We need the shell of the roller that drives a timber conveyor's belt. The belt is 660 mm wide, and the bearing blocks leave 700 mm between them.

A steel stub closes each end. Its plug is 71.06 mm in diameter and 25 mm long, and must sit with its outer face 4 mm inside the shell's end. One stub brings in the torque, the other only runs in its bearing. The bearings' middles are 735 mm apart. Outside, the shell gets a 5 mm covering of cast polyurethane, which brings the roller to 90 mm and has the crown for the belt.

The motor gives 121 N·m at 56 rpm. At the belt's middle, 46.5 mm from the axis, that is a pull of 2.6 kN. With a friction of 0.35 over half a turn, the tight strand can pull e^(0.35π) = 3 times as hard as the slack one. So the slack strand must hold at least 2.6 / (3 − 1) = 1.3 kN, the tight one then has 3.9 kN, and together they load the roller with 5.2 kN. The conveyor is built 40 times a year.

The covering takes 5 mm all round, so the shell is a plain cylinder of 80 mm. It needs no crown of its own. At 670 mm long it stands 5 mm past each edge of the belt and stays 15 mm clear of the blocks.

It is turned from S355 tube with a 5 mm wall. Under the 5.2 kN of both strands it bends by about 5 × 5200 × 735³ / (384 × 210,000 × 832,000) = 0.15 mm, which doesn't disturb the belt.

Each end is bored to 71 mm, 29 mm deep. The plug is 0.06 mm larger and is pressed in, so the bored seat centres it, which the tube's raw bore could not. The last 4 mm stay empty for a weld round the rim, which secures the torque. A 1 mm chamfer leads the plug in. The seat leaves 4.5 mm of wall, where the torque causes a shear of 121,000 / (2π × 37.75² × 4.5) = 3 N/mm².

The model, in FreeCAD:

```python
"""Drive roller tube."""

import math
import FreeCAD as App
import Part
from FreeCAD import Vector

SIDES = (-1, 1)  # near, far
LEAD_IN = 1
ROLLER_D, ROLLER_L = 90, 670
ROLLER_WALL, LAGGING_T = 5, 5
STUB_L = 25
STUB_IN = 4
STUB_WALL = 4.5
CORE_D = ROLLER_D - 2 * LAGGING_T


def round_edges(shape, d):
    """The round edges of that diameter, level by level from below."""
    edges = [e for e in shape.Edges
             if isinstance(e.Curve, Part.Circle) and math.isclose(2 * e.Curve.Radius, d)]
    return sorted(edges, key=lambda e: e.Curve.Center.z)


def stub_seats(shell, tube):
    seat = tube - 2 * STUB_WALL
    for s in SIDES:
        shell = shell.cut(Part.makeCylinder(seat / 2, STUB_IN + STUB_L,
                                            Vector(0, 0, s * ROLLER_L / 2), Vector(0, 0, -s)))
    levels = round_edges(shell, seat)
    return shell.makeChamfer(LEAD_IN, [levels[0], levels[-1]])


base = Vector(0, 0, -ROLLER_L / 2)
tube = Part.makeCylinder(CORE_D / 2, ROLLER_L, base)
tube = tube.cut(Part.makeCylinder(CORE_D / 2 - ROLLER_WALL, ROLLER_L, base))
tube = stub_seats(tube, CORE_D)

result = tube
Part.show(result)
```
